The contact spring of a breaker pole pushes up against a seat on the pull rod's threaded end, with 2.0 kN as the contacts touch and 2.6 kN when closed. That end is an M16 thread above a 20 mm shank; from the shank's shoulder, the spring's upper end must lie 12 mm up to give the right preload, and the next piece on the thread stands 21 mm up, give or take the 3 mm by which it is screwed up or down to set the contacts' overtravel. The spring is 42 mm outside, of 7 mm wire, and everything moves inside a plastic neck of 49.2 mm bore; 3,000 seats a year, in indoor air with some condensation.

Preload should come from a hard stop, without measuring. The seat therefore has a 12 mm pilot below its flange, and is screwed down until the pilot meets the rod's shoulder. The spring is then at its right length.

The pilot is 27 mm across and centres the spring, whose inside is 28 mm. It also lengthens the thread to 18 mm, far more than 2.6 kN needs.

The flange is 44 mm across, so it covers the spring's end and keeps more than 2 mm from the neck. It is 6 mm thick, so its top lies 12 + 6 = 18 mm above the shoulder, which just leaves the next piece its lowest setting. The spring presses 4 mm outside the pilot, which bends the flange's root with 2,600 x 4 / (π x 27 x 6²/6) = 20 MPa. Two flats for a 41 mm spanner take only 0.5 mm off the spring's bearing width.

At such stresses a free-cutting steel is enough. It is turned and tapped from bar, the flats are milled, and zinc keeps off rust from condensation.

The model, in FreeCAD:

```python
"""Spring seat. Screwed down to the rod end's shoulder, which gives the spring its preload.

z = 0 is the flange's underside, where the spring ends; the shoulder lies at z = -12."""

import FreeCAD as App
import Part
from FreeCAD import Vector

EDGE = 0.5
SEAT_T = 6
SEAT_D = 44
SEAT_FLATS = 41
PILOT_D = 27
PILOT_L = 12
LEAD_IN = 1
BORE_D = 16

seat_r = SEAT_D / 2
pilot_r = PILOT_D / 2
bore_r = BORE_D / 2

# Half section (radius, z), with the seam on +y, where a flat removes it from the rim
section = [
    (bore_r + EDGE, -PILOT_L),
    (pilot_r - LEAD_IN, -PILOT_L),
    (pilot_r, -PILOT_L + LEAD_IN),
    (pilot_r, 0),
    (seat_r, 0),
    (seat_r, SEAT_T - LEAD_IN),
    (seat_r - LEAD_IN, SEAT_T),
    (bore_r + EDGE, SEAT_T),
    (bore_r, SEAT_T - EDGE),
    (bore_r, -PILOT_L + EDGE),
]
points = [Vector(0, r, z) for r, z in section]
profile = Part.Face(Part.makePolygon(points + points[:1]))
seat = profile.revolve(Vector(0, 0, 0), Vector(0, 0, 1), 360)

# spanner 41
across_flats = Part.makeBox(
    2 * SEAT_D, SEAT_FLATS, 2 * SEAT_D, Vector(-SEAT_D, -SEAT_FLATS / 2, -SEAT_D)
)
seat = seat.common(across_flats)

result = seat
Part.show(result)
```
